A minimum pressure valve keeps a compressor's oil separator at about 4 bar or more, so that oil keeps flowing, and stops the tank blowing back. Design its body. It sits on the front of the separator's head. Datum: centre of that joint, z away from the head, x up. Air at up to 10 bar and about 90 °C comes from a 13 mm hole at the centre, amid four M5 threads on a 38 mm square.

A 22 mm poppet with a rubber face closes at z 12 and lifts 6 mm. Shut, it is pressed down by 104 N. Poppet, piston and spring all hang in a cap with an M30 x 1.5 thread, whose sealing ring, 36 mm across, lies at z 50. The cap's skirt is 26 mm across and ends at z 30. The outlet elbow, G1/2 with a stud of 14 mm, points up and seats at x 30, z 24. Each machine has one valve, and we build 400 a year.

The lifting pressure fixes the seat. With 104 N on an 18 mm hole, the valve opens at 104 / (π/4 × 18²) = 0.41 MPa, about 4 bar.

The body is a block of 6061-T6, 55 x 50 x 50 mm, sawn from bar and milled. Above the seat a 28.5 mm bore runs up into the M30 thread. Round the 22 mm poppet it leaves π/4 × (28.5² − 22²) = 258 mm², as much as the seat's 254 mm², so the poppet doesn't choke the flow. Seat and thread are cut in one set-up, because the cap guides the poppet and both must share an axis.

The bore is off the block's middle: its axis is 30 mm from the outlet's face and 25 mm from the opposite one. The elbow's stud is 14 mm long and has 30 − 14.25 = 15.75 mm before it meets the bore. With 25 mm it would stick out into the bore. An O-ring groove round the inlet seals the joint, and four 5.5 mm holes take the screws.

CAD program (build123d, mm):

```python
"""Pressure valve body."""

import math
from collections import namedtuple
from build123d import *

UP = (0, 0, 1)
DOWN = (0, 0, -1)
LEFT = (-1, 0, 0)
HOME = Location()
CUT = Mode.SUBTRACT
DRILL_POINT = 140
GROOVE_WIDTH = 1.3
GROOVE_DEPTH = 0.75
G18 = (9.73, 0.907)
G14 = (13.16, 1.337)
G38 = (16.66, 1.337)
G12 = (20.96, 1.814)
G34 = (26.44, 1.814)
PORT_L = {G18: 8.5, G14: 12.5, G38: 12.5, G12: 14.5, G34: 16.5}  # full thread of an ISO 1179 port
COARSE = {2: 0.4, 3: 0.5, 4: 0.7, 5: 0.8, 6: 1, 8: 1.25, 10: 1.5}
CLEAR = {3: 3.4, 4: 4.5, 5: 5.5, 6: 6.6, 8: 9, 10: 11}
VALVE_THREAD = (30, 1.5)
MPV_SIZE = 50
MPV_L = 50
MPV_SEAT_Z = 12
MPV_PORT_X = 30
MPV_PORT_Z = 24
MPV_SCREW = 19
MPV_SEAL_D = 24


def grid(xs, ys):
    return [(x, y) for x in xs for y in ys]


def rounded_path(points, radii, closed=False):
    """Lines from point to point, with an arc at each corner that has a radius."""
    points, corners = [Vector(p) for p in points], []
    for k, (p, radius) in enumerate(zip(points, radii)):
        if not radius:
            corners.append((p, None, p))
            continue
        back, on = (points[k - 1] - p).normalized(), (points[(k + 1) % len(points)] - p).normalized()
        half = math.acos(back.dot(on)) / 2
        leg = radius / math.tan(half)
        corners.append((p + back * leg, p + (back + on).normalized() * (radius / math.sin(half) - radius), p + on * leg))
    edges = []
    for k, (start, middle, end) in enumerate(corners):
        if middle is not None:
            edges.append(Edge.make_three_point_arc(start, middle, end))
        following = corners[(k + 1) % len(corners)][0]
        if (closed or k < len(corners) - 1) and (following - end).length > 1e-6:
            edges.append(Edge.make_line(end, following))
    return edges


def outline(points):
    """A closed outline in XY from (x, y) or (x, y, corner radius)."""
    return Wire(rounded_path([p[:2] for p in points], [p[2] if len(p) > 2 else 0 for p in points], closed=True))


def oblong(x, y, width, height, radius=0):
    return outline([(x + a * width / 2, y + b * height / 2, radius) for a, b in ((-1, -1), (1, -1), (1, 1), (-1, 1))])


def circle(x, y, d):
    return Wire.make_circle(d / 2, Plane((x, y, 0)))


def prism(wires, z0, z1, mode=Mode.ADD, place=HOME, pierced=()):
    """Extrudes one outline, or each of several, from z0 to z1."""
    add([place * Pos(0, 0, z0) * Solid.extrude(Face(w, list(pierced)), (0, 0, z1 - z0)) for w in (wires if isinstance(wires, list) else [wires])], mode=mode)


def block(x0, x1, y0, y1, z0, z1, mode=Mode.ADD, radius=0):
    prism(oblong((x0 + x1) / 2, (y0 + y1) / 2, abs(x1 - x0), abs(y1 - y0), radius), z0, z1, mode)


def face_groove(shape, size, cord, z, sign):
    """An O-ring's groove in a face, on both sides of the outline shape(size)."""
    half = GROOVE_WIDTH * cord / 2
    prism(shape(size + half), z, z + sign * GROOVE_DEPTH * cord, CUT, pierced=[shape(size - half)])


def round_axis(radius):
    return circle(0, 0, 2 * radius)


Hole = namedtuple("Hole", "mouths along d depth end finish size length", defaults=(None, None, 0))


def drilled(d, depth, mouths, along, end="point"):
    """Holes at full diameter to a depth; they end in the drill's "point", "flat" or "through"."""
    return Hole([Vector(m) for m in mouths], Vector(along), d, depth, end)


def tapped(size, length, mouths, along, end="point", depth=None):
    d, pitch = size if isinstance(size, tuple) else (size, COARSE[size])
    return drilled(round(d - pitch + 0.01, 1), depth or length + 3 * pitch * (end != "through"), mouths, along, end)._replace(finish="tap", size=(d, pitch), length=length)


def pipe_port(size, mouths, along, depth=None):
    return tapped(size, PORT_L[size], mouths, along, depth=depth)


def level(z, centres=((0, 0),)):
    return [(x, y, z) for x, y in centres]


def drill(table):
    for hole in table:
        r, point = hole.d / 2, hole.d / 2 / math.tan(math.radians(DRILL_POINT / 2)) * (hole.end == "point")
        wall = [(hole.size[0] / 2, 0), (hole.size[0] / 2, hole.length)] if hole.finish else []
        wall += [(r, hole.length), (r, hole.depth)] * (hole.depth > hole.length)
        cutter = Solid.revolve(Plane.XZ * Face(outline([(0, 0), *wall, (0, hole.depth + point)])), 360, Axis.Z)
        add([Plane(mouth, z_dir=hole.along).location * cutter for mouth in hole.mouths], mode=CUT)


MPV_SCREWS = grid((-MPV_SCREW, MPV_SCREW), (-MPV_SCREW, MPV_SCREW))
MPV_HOLES = [tapped(VALVE_THREAD, 12, level(MPV_L), DOWN, "flat", MPV_L - MPV_SEAT_Z), drilled(18, MPV_SEAT_Z, level(0), UP, "through"), drilled(CLEAR[5], MPV_L, level(MPV_L, MPV_SCREWS), DOWN, "through"),
             pipe_port(G12, [(MPV_PORT_X, 0, MPV_PORT_Z)], LEFT, 21)]

with BuildPart() as body:
    block(-MPV_SIZE / 2, MPV_PORT_X, -MPV_SIZE / 2, MPV_SIZE / 2, 0, MPV_L)
    drill(MPV_HOLES)
    face_groove(round_axis, MPV_SEAL_D / 2, 2, 0, 1)

result = body.part
```
